A 2 kg servo rotor turns at 4000 rpm and needs metal at both ends that can be drilled away to balance it, some 30 g mm at each end. The part sits on a ground steel shaft seat of 30.05 mm, against the end of a 46 mm core whose magnets reach 52.4 mm across. At the front it also fills the 4 mm between the core and a 33 mm shaft shoulder, so it sets where the core stops. The stator round it has a 54.4 mm bore, and at the rear 6 mm of length is free. The rotor can reach 120 °C. Two a motor make 10,000 a year.

Steel against the magnets' ends would lead their flux round the air gap, so this is brass. C360 also turns and drills cleanly, and rings come straight off hollow bar.

The ring is 50 mm across, and 4 mm thick to fill the space at the shoulder. A 5 mm drill with a 118° point goes in 2 mm at full width, and its tip then stops at 3.5 mm, 0.5 mm short of the core. At 20 mm radius each hole takes out 0.42 g, or 8.3 g mm. Five holes side by side, 6 mm apart, give 38 g mm together, as they do not all pull the same way, and cover the need. The outside stays 2.2 mm clear of the stator.

The bore is 29.97 mm, a press fit of 0.08 mm. Brass grows more than steel by about 0.03 mm over 100 K at this size, so the ring still grips when hot. A 0.5 mm chamfer at both ends of the bore starts the press, and the ring goes on either way round.

CAD program (FreeCAD, mm):

```python
"""Balance ring."""

import FreeCAD as App
import Part
from FreeCAD import Vector

LEAD_IN, EDGE = 0.5, 0.3
BALANCE_D, BALANCE_BORE, BALANCE_T = 50, 29.97, 4


def section(points):
    """A half section of points (radius, z), to be revolved about Z."""
    corners = [Vector(r, 0, z) for r, z in points]
    return Part.Face(Part.makePolygon(corners + corners[:1]))


def ring_section(bore, d, start, end, inner, outer):
    """The half section of a ring, with chamfers in the bore and on the outside."""
    return [(bore / 2, start + inner), (bore / 2 + inner, start), (d / 2 - outer, start), (d / 2, start + outer),
            (d / 2, end - outer), (d / 2 - outer, end), (bore / 2 + inner, end), (bore / 2, end - inner)]


bore = BALANCE_BORE
d = BALANCE_D
length = BALANCE_T
inner = LEAD_IN
outer = EDGE

tube = section(ring_section(bore, d, 0, length, inner, outer)).revolve(Vector(0, 0, 0), Vector(0, 0, 1), 360)

result = tube
Part.show(result)
```
